- Upper skin over the aft body of a flooded underwater vehicle. It lifts off on deck for service; 12 a year.
- Datum: middle of the foremost frame ring, mm aft. Angles are from the top.
- Four rings of radius 205 at 0, 391, 960 and 1,173, tapped M6 at 11, 402, 971 and 1,162, at 20 and 76° to each side.
- Outside radius of the hull: 210. The skin ahead ends at -1 and the tail skin starts at 1,173.75. The belly skin meets this one at mid-height.
- Through the top stand two round bases of 108 diameter at 754 and 1,084, and a lifting eye with a foot of 116 x 64 at 960.
- A service pocket, 70 long and 142 straight across with corners of 28, opens at 1,064, 55° to starboard.
- The frame is aluminium. Temperature may differ by 25 K from that at fitting.
- Flow at 5 knots, sun and salt.

This is a plain half cylinder, so it needs no mould. A 5 mm ASA sheet of 1,171 x 650 mm is cut flat, with all its openings, and then rolled hot to an outside radius of 210 mm. The ends stand 1 mm inside the outer rings' middles, so the neighbouring skins share those rings.

ASA grows about 72 millionths per kelvin more than aluminium. From the second row of screws to the last is 760 mm, which makes 1.4 mm over 25 K. So the second row has round holes and fixes the panel. The other three rows are slotted 1.5 mm each way. All sixteen holes are countersunk for M6.

The openings let the panel lift straight off past its fittings: 113 mm round the bases, 120 x 70 mm round the eye's foot, and 70 x 146 mm at the pocket.

The model, in CadQuery:

```python
"""Aft top panel. The origin lies on the hull's axis at the middle of the foremost ring; x runs forward, so the panel lies at negative x, and z is up.
Stations run aft from the tip of the vehicle's nose, which puts that ring at 1596."""

import math
import cadquery as cq

HULL_R = 210
SKIN = 5
SEAM = 1.5
PANEL_SEAM = 2
SKIN_SLIDE = 1.5
SKIN_CLOCKS = (-76, -20, 20, 76)  # screws of one half shell
SKIN_ROW = 11  # from the middle of a ring frame to a row of skin screws
RECESS_S, RECESS_CLOCK, RECESS_L, RECESS_W = 2660, 55, 70, 146
RINGS = (1596, 1987, 2556, 2769)
MID_RING, AFT_BAY_RING, AFT_LIFT, TAIL_RING = RINGS
LUG_L = 116
LUG_W = 64
GUARDS = (2350, 2680)
GUARD_D = 108
SCREW_D = 6.6
COUNTERSINK_D = 13.44  # ISO 10642

PANEL_MID_R = HULL_R - SKIN / 2
PANEL_ARC = 180 - math.degrees(SEAM / PANEL_MID_R)


def radial(station, clock, r=0):
    """On the hull: z outward, x forward."""
    turned = cq.Location((MID_RING - station, 0, 0), (1, 0, 0), clock)
    return turned * cq.Location((0, 0, r))


def sunk(d, countersink, depth):
    """Cutter for a countersunk hole."""
    r, wide = d / 2, countersink / 2
    return (
        cq.Workplane("XZ")
        .polyline([(0, 1), (wide + 0.5, 1), (wide + 0.5, 0.5), (r, r - wide), (r, -depth), (0, -depth)])
        .close()
        .revolve(360, (0, 0, 0), (0, 1, 0))
        .val()
    )


def slotted(d, countersink, depth, slide):
    """A countersunk hole, drawn out along its x."""
    r, wide = d / 2, countersink / 2
    mouth = wide + 0.5
    return (
        cq.Workplane("XY", origin=(0, 0, -depth))
        .slot2D(2 * slide + 2 * r, 2 * r)
        .workplane(offset=depth + r - wide)
        .slot2D(2 * slide + 2 * r, 2 * r)
        .workplane(offset=mouth - r)
        .slot2D(2 * slide + 2 * mouth, 2 * mouth)
        .loft(ruled=True)
        .val()
    )


def rolled(length, width, corner, level):
    """An opening that was cut in the flat, as it lies after rolling, seen from the axis on a plane at that level."""
    def bent(p):
        return cq.Vector(p.x, level * math.tan(p.y / PANEL_MID_R), level)

    if length == width:
        rim = cq.Edge.makeCircle(corner)
        points = [bent(rim.positionAt(k / 16)) for k in range(16)]
        return cq.Wire.assembleEdges([cq.Edge.makeSpline(points, periodic=True, parameters=list(range(17)))])

    flat = cq.Workplane("XY").rect(length, width).val()
    flat = flat.fillet2D(corner, flat.Vertices())
    edges = []
    for e in flat.Edges():
        if e.geomType() == "LINE":
            edges.append(cq.Edge.makeLine(bent(e.positionAt(0)), bent(e.positionAt(1))))
        else:
            edges.append(cq.Edge.makeSpline([bent(e.positionAt(k / 4)) for k in range(5)], parameters=list(range(5))))
    return cq.Wire.assembleEdges(edges)


def opening(length, width, corner):
    return cq.Solid.makeLoft([rolled(length, width, corner, level) for level in (160, 215)], True)


def round_opening(station, clock, d):
    return station, clock, d, d, d / 2


openings = [
    *[round_opening(s, 0, GUARD_D + 5) for s in GUARDS],
    (AFT_LIFT, 0, LUG_L + 4, LUG_W + 6, 4),
    (RECESS_S, RECESS_CLOCK, RECESS_L, RECESS_W, 28),
]

panel = (
    cq.Workplane("XZ")
    .moveTo((MID_RING - TAIL_RING) / 2, PANEL_MID_R)
    .rect(TAIL_RING - MID_RING - PANEL_SEAM, SKIN)
    .revolve(PANEL_ARC, (0, 0, 0), (1, 0, 0))
    .rotate((0, 0, 0), (1, 0, 0), -PANEL_ARC / 2)
)

for s, clock, *size in openings:
    panel = panel.cut(cq.Workplane(obj=opening(*size).moved(radial(s, clock))))

# A row at each ring: the second fixes the panel, and the others slide.
fixed = sunk(SCREW_D, COUNTERSINK_D, SKIN + 1)
sliding = slotted(SCREW_D, COUNTERSINK_D, SKIN + 1, SKIN_SLIDE)
rows = [*[ring + SKIN_ROW for ring in RINGS[:-1]], TAIL_RING - SKIN_ROW]
for k, s in enumerate(rows):
    cutter = fixed if k == 1 else sliding
    for clock in SKIN_CLOCKS:
        panel = panel.cut(cq.Workplane(obj=cutter.moved(radial(s, clock, HULL_R))))

result = panel
```
